Between the motor bay and wheel bay of a 15 t moving skate stands an inner wall, 600 a year, that holds one side's drive. Places are (along, up) in mm from mid-length at floor level. Axles of 45 mm sit at (±70, 67.5), each loaded by its wheel with 26 kN. Needle bearings, 47 mm outside and 12 long, sit at (-142.3, 91) and (0, 97.1). Round the first, on the motor side, comes a gearhead: pilot 70 outside, 60 inside, 3 long; four M10 threads at 45° on a 90 circle, screwed from the wheel side. A greased gear case covers the wheel side, with 111 mm round rooms about both axles. It takes M10 at (-146, 42), (-121, 140), (-60, 139), (118, 118) and (130, 32), 10 mm dowels at (-130, 33) and (0, 52), and M12 ties at (0, 27) and (0, 138). End plates stand at ±206, the deck at 158; floor clearance is 7.

Gear centres matter most here, so the plate is laser-cut from S355, welded in, and only then bored for all bearings and axles in one set-up.

The needle bearing is 12 mm long, and 12 mm of plate holds it fully. A plain recess for the gearhead's pilot would take 3.5 mm of that seat away. I cut a ring groove instead, 57 to 70 mm across and 3.5 mm deep, which takes the pilot and leaves the middle at full thickness. The gearhead screws are countersunk on the wheel side, so that the gear case lies flat over them.

The lower edge runs at 14 mm but drops to 9 mm over the middle 200 mm. The gear rooms reach down to 67.5 - 55.5 = 12 mm, and a straight edge at 14 would leave them open. With the seat's lead-in and a chamfer on the axle's end, about 10 mm of seat carries each axle: 26,000/(45 × 10) = 58 MPa from the wheel, to which the tooth forces add.

The part in OpenSCAD (millimetres):

```openscad
// Web. The gearmotor stands on z = 0, the gear case on the other face.

$fn = 96;
eps = 0.01;

PLATE = 12;
HALF_LENGTH = 218;
FRAME_BOTTOM = 14;
FRAME_TOP = 158;
BAY_END = HALF_LENGTH - PLATE;
// web and gear case reach lower beside the wheels
KEEL_Z = 9;
KEEL_HALF = 100;
KEEL_RUN = 16;
CASE_DOWEL = [10, 24];
LEAD_IN = 0.5;
WHEEL_D = 135;
// the wheels of a side stand as close as they can, so that they scrub little in a turn
AXLE_Y = 70;
AXLE_Z = WHEEL_D / 2;
AXLE_D = 45;
NEEDLES = [40, 47, 12];  // full-complement drawn cup needle roller bearings to ISO 3245
SEAT_FIT = 0.04;
MODULE = 4;
// the idler has the pinion's teeth
PINION_TEETH = 12;
GEAR_TEETH = 26;
CENTRES = MODULE * (PINION_TEETH + GEAR_TEETH) / 2;
MOTOR_ANGLE = 18;
MOTOR_Y = AXLE_Y + CENTRES * cos(MOTOR_ANGLE);
MOTOR_Z = AXLE_Z + CENTRES * sin(MOTOR_ANGLE);
IDLER_ANGLE = acos(AXLE_Y / CENTRES);
IDLER_Z = AXLE_Z + CENTRES * sin(IDLER_ANGLE);
CASE_SCREWS = [[-146, 42], [-121, 140], [-60, 139], [118, 118], [130, 32]];
CASE_DOWELS = [[-130, 33], [0, 52]];
TIES = [[0, 27], [0, 138]];
GEARHEAD_CIRCLE = 90;
PILOT_D = 70;
PILOT_GROOVE = [57, 3.5];  // its inner diameter and depth in the web
CLEARANCE_10 = 11;
SINK_10 = 2.24 * 10;  // ISO 10642

AXLE_HOLES = [[-AXLE_Y, AXLE_Z], [AXLE_Y, AXLE_Z]];
PINION_AT = [-MOTOR_Y, MOTOR_Z];
IDLER_AT = [0, IDLER_Z];
NEEDLE_SEAT = NEEDLES[1] - SEAT_FIT;
GEARHEAD_HOLES = [for (k = [0:3]) polar(GEARHEAD_CIRCLE / 2, 45 + 90 * k)];
WEB_SINKS = [for (p = GEARHEAD_HOLES) p + PINION_AT];

function polar(radius, angle) = [radius * cos(angle), radius * sin(angle)];

module hole(d) {
    translate([0, 0, -eps])
        cylinder(d = d, h = PLATE + 2 * eps);
}

// A hole with its lead-in.
module seat_hole(d) {
    hole(d);
    translate([0, 0, PLATE - LEAD_IN])
        cylinder(r1 = d / 2, r2 = d / 2 + LEAD_IN + eps, h = LEAD_IN + eps);
}

module sink_hole(d, sink) {
    hole(d);
    translate([0, 0, PLATE - sink / 2])
        cylinder(r1 = 0, r2 = sink / 2 + eps, h = sink / 2 + eps);
}

module web_outline() {
    half = [
        [BAY_END, FRAME_TOP],
        [BAY_END, FRAME_BOTTOM],
        [KEEL_HALF + KEEL_RUN, FRAME_BOTTOM],
        [KEEL_HALF, KEEL_Z]
    ];
    polygon(concat(
        [for (p = half) [-p[0], p[1]]],
        [for (i = [3:-1:0]) half[i]]
    ));
}

module web() {
    difference() {
        linear_extrude(PLATE) web_outline();

        translate([PINION_AT[0], PINION_AT[1], -eps])
            linear_extrude(PILOT_GROOVE[1] + eps)
                difference() {
                    circle(d = PILOT_D);
                    circle(d = PILOT_GROOVE[0]);
                }

        for (p = AXLE_HOLES) translate(p) seat_hole(AXLE_D);
        for (p = [PINION_AT, IDLER_AT]) translate(p) seat_hole(NEEDLE_SEAT);
        for (p = CASE_DOWELS) translate(p) seat_hole(CASE_DOWEL[0]);
        for (p = WEB_SINKS) translate(p) sink_hole(CLEARANCE_10, SINK_10);
        for (p = CASE_SCREWS) translate(p) hole(10);
        for (p = TIES) translate(p) hole(12);
    }
}

web();
```
